- What it does: passes drive from one wheel axle's gear to the next, turning freely on a fixed pin.
- Meshes on both sides with module 1 gears of 61 teeth, 20°, whose axes are 122 mm apart with this gear midway.
- Their teeth are 6.5 mm wide, in the same plane.
- Turns on an 8 × 16 × 5 ball bearing, centred in that width. A shim beyond the bearing, on the cover side, stops the bearing from moving outward.
- Peak tooth force 207 N at each mesh, in both directions of travel.
- Closed, greased room; 600 needed a year.

Midway between axes 122 mm apart, the centres are 61 mm. With module 1 that fixes 61 teeth. Every tooth is loaded on one flank by the driver and on the other by the driven gear, so its root bends both ways each turn. At 207 N over 6.5 mm the stress is about 76 MPa, low enough in 42CrMo4 even so.

The blank is turned with its bearing seat, then hobbed. The seat is 15.985 mm for a light press on the 16 mm ring and is bored 5.75 mm deep from the wall side. That leaves a 0.75 mm lip with a 13.5 mm hole on the cover side. The lip bears on the outer ring only. It centres the bearing in the width and keeps the gear from creeping toward the wall. There is no hub and no keyway, since no torque goes to the pin.

CAD program (CadQuery, mm):

```python
"""Idler gear."""

import math
import cadquery as cq

TIGHT = 0.015
SPUR_M, SPUR_Z, SPUR_Y, BACKLASH = 1, 61, (43, 49.5), 0.08


def tooth_flank(module, teeth, backlash):
    """(radius, half angle) up one involute flank of a 20 degree tooth, from the root to the tip."""
    pressure, pitch = math.radians(20), module * teeth / 2
    base, root, tip = pitch * math.cos(pressure), pitch - 1.25 * module, pitch + module
    involute = lambda a: math.tan(a) - a
    half = lambda r: (math.pi * module / 2 - backlash) / (2 * pitch) + involute(pressure) - involute(math.acos(base / r))
    return [(r, half(r)) for r in (root, (root + tip) / 2, tip)]


def gear_outline(module, teeth):
    """Involute gear with a tooth on +x."""
    (root, root_a), (middle, middle_a), (tip, tip_a) = tooth_flank(module, teeth, BACKLASH)
    step = 2 * math.pi / teeth
    at = lambda r, a: (r * math.cos(a), r * math.sin(a))
    outline = cq.Workplane("XY").moveTo(*at(root, -root_a))
    for k in range(teeth):
        a = k * step
        outline = (
            outline
            .threePointArc(at(middle, a - middle_a), at(tip, a - tip_a))
            .threePointArc(at(tip, a), at(tip, a + tip_a))
            .threePointArc(at(middle, a + middle_a), at(root, a + root_a))
            .threePointArc(at(root, a + step / 2), at(root, a + step - root_a))
        )
    return outline.close()


width = SPUR_Y[1] - SPUR_Y[0]
seat, depth, lead = (16 - TIGHT) / 2, (width + 5) / 2, 0.4

# 688 seat
bore = (
    cq.Workplane("XZ")
    .polyline([
        (0, 0),
        (seat + lead, 0),
        (seat, lead),
        (seat, depth),
        (13.5 / 2, depth),
        (13.5 / 2, width),
        (0, width),
    ])
    .close()
    .revolve(360, (0, 0), (0, 1))
)

result = gear_outline(SPUR_M, SPUR_Z).extrude(width).cut(bore)
```
